At each end of a tilting cradle a pivot pin turns with it and carries a switch cam on its end face. The cam is 6.35 mm thick and is keyed by two 4 mm spring pins on a 19 mm circle, which stop just short of its outer face.

We need the piece that goes on top. It must hold the cam on with one M6 screw in the pin's centre (thread 16 mm deep), keep the spring pins from creeping out, and let someone beside the machine see that the cradle is turning.

The cam's roller passes just beneath it, and the cam's nose reaches 58 mm from the axis. A switch housing stands 71 mm from the axis, and nothing may touch it over 120 degrees of turn. There is no load but the screw's. Two per machine, 400 a year; expect spatter.

A flat disc does all three jobs. It is laser cut from S235, 6.35 mm thick, with a 6.6 mm hole in the centre.

The hole is countersunk at 90 degrees to 13.5 mm, so the screw's head lies flush and nothing catches a sleeve. Through disc and cam an M6 x 25 screw still has 12 mm in the pin's thread.

The disc's radius is 66 mm. Its plain inner face covers both spring pins, which therefore cannot work out while the screw is tight.

A radius of 50 mm would cover the pins as well, but the cam's nose would stand 8 mm out from under the rim and pass the switch at 13 mm, and a finger needs 25 mm. At 66 mm the disc covers the nose from outside, and its rim runs 5 mm from the switch through the whole turn, too narrow a gap for a finger to enter.

A plain round disc does not show its turning. A flag standing out to 66 mm from a 50 mm disc would, but it would be a finger trap: as it passed the switch it would narrow the gap beside the rim from 21 mm to 5 mm. So the outline stays round, and a white stripe 15 mm wide, painted on the outer face from the countersink to the rim and renewed when spatter hides it, shows the turning. The stripe is kept in line with the cam only by the screw's clamping, which is enough for a sign that carries no load.

CAD program (OpenSCAD, mm):

```openscad
// Cam disc.

$fn = 96;

CLEAR_6 = 6.6;
CAM_T = 6.35;
DISC_R = 66;  // the rim covers the cam's nose and runs 5 from the switch
DISC_SINK = 13.5;

eps = 0.01;

// 90 degree countersink, its mouth at z = 0, with a hole down through depth
module countersink_hole(d, sink, depth) {
    sink_h = (sink - d) / 2;
    translate([0, 0, -depth - eps])
        cylinder(h = depth + 2 * eps, d = d);
    translate([0, 0, -sink_h])
        cylinder(h = sink_h + eps, r1 = d / 2, r2 = sink / 2 + eps);
}

// a white stripe 15 wide is painted on the outer face, from the countersink to the rim
module disc() {
    difference() {
        cylinder(h = CAM_T, r = DISC_R, $fn = 360);
        translate([0, 0, CAM_T])
            countersink_hole(CLEAR_6, DISC_SINK, CAM_T);
    }
}

disc();
```
